- One sheet of one stator tooth in an eight-pole servo motor. Twelve teeth close into a ring, and 96 sheets make each tooth's 48 mm length; 34.6 million a year.
- Datum: motor axis, tooth along +x.
- The aluminium frame is shrunk round the ring at 56.07 mm diameter.
- The rotor is 35 mm across its magnets and 35.3 mm over their band. The field in the gap is about 0.8 T and alternates at 200 Hz, at most 300 Hz.
- A coil of 56 turns of 0.5 mm wire, with film insulation, is wound on each tooth before the ring is closed.
- The end insulators locate by a 1.38 mm peg, 25.8 mm from the axis.
- Teeth must stay in line while the ring is handled, before the frame goes on.

The alternating field calls for thin electrical steel: M400-50A, 0.5 mm thick, stamped in a progressive die. A separate tooth leaves its sides open for winding.

The bore is 36 mm, which leaves 0.35 mm of running clearance. A tooth gathers 9.4 mm of gap into its 4.6 mm width, so it works at 0.8 × 9.4 / 4.6 = 1.6 T. The yoke is thinnest at the joints, 2.15 mm; half the tooth's flux makes about 1.75 T there, close to saturation. The peg hole leaves less, 1.8 mm to each slot corner; the same flux makes about 2.1 T there, which is saturated, but over less than a millimetre of its path. A thicker yoke would take room from the copper.

The tip widens to 7.4 mm, which catches flux and keeps the coil from sliding inward. Slot corners have 0.4 mm radii.

One joint edge has a round rib of 0.45 mm radius, the other a groove with 0.02 mm of play. The rib's centre stands 0.3 mm out, so it hooks in and cannot pull straight out. The 1.5 mm peg hole also pilots the strip.

The model, in CadQuery:

```python
"""Stator lamination."""

import math
import cadquery as cq

SIDE = 60
FRAME_BORE = 56
TEETH = 12
SHEET_T = 0.5
STATOR_OD, STATOR_BORE = FRAME_BORE + 0.07, 36  # the frame is shrunk on at 200 C, and still grips at 120 C
TOOTH_W, TIP_W, TIP_U, TIP_SLOPE, YOKE_U, SLOT_R = 4.6, 7.4, 19, 25, 25, 0.4
JOINT_AT, JOINT_R, JOINT_OUT, JOINT_PLAY = 26.95, 0.45, 0.3, 0.02  # the rib stands out past its middle, so that it hooks into its neighbour's groove
PEG_U = 25.8
PEG_D = 1.5

half = 180 / TEETH
tip = TIP_U - (TIP_W - TOOTH_W) / 2 * math.tan(math.radians(TIP_SLOPE))
flank = [
    (STATOR_BORE / 2 - 1, TIP_W / 2),
    (tip, TIP_W / 2),
    (TIP_U, TOOTH_W / 2),
    (YOKE_U, TOOTH_W / 2),
    (YOKE_U, YOKE_U * math.tan(math.radians(half))),
    (SIDE / 2, SIDE / 2 * math.tan(math.radians(half))),
]

ring = cq.Workplane("XY").circle(STATOR_OD / 2).circle(STATOR_BORE / 2).extrude(SHEET_T)
rib = (
    cq.Workplane("XY")
    .transformed(rotate=(0, 0, half))
    .moveTo(JOINT_AT, JOINT_OUT)
    .circle(JOINT_R)
    .extrude(SHEET_T)
)
groove = (
    cq.Workplane("XY")
    .transformed(rotate=(0, 0, -half))
    .moveTo(JOINT_AT, JOINT_OUT)
    .circle(JOINT_R + JOINT_PLAY)
    .extrude(SHEET_T)
)
# the die's pilot; the insulators' pegs stand in it
pilot = cq.Workplane("XY").moveTo(PEG_U, 0).circle(PEG_D / 2).extrude(SHEET_T)

lamination = (
    cq.Workplane("XY")
    .polyline(flank + [(u, -v) for u, v in reversed(flank)])
    .close()
    .extrude(SHEET_T)
    .edges("|Z")
    .filter(lambda e: abs(abs(e.Center().y) - TOOTH_W / 2) < 0.01)
    .fillet(SLOT_R)
    .intersect(ring)
    .union(rib)
    .cut(groove)
    .cut(pilot)
)

result = lamination
```
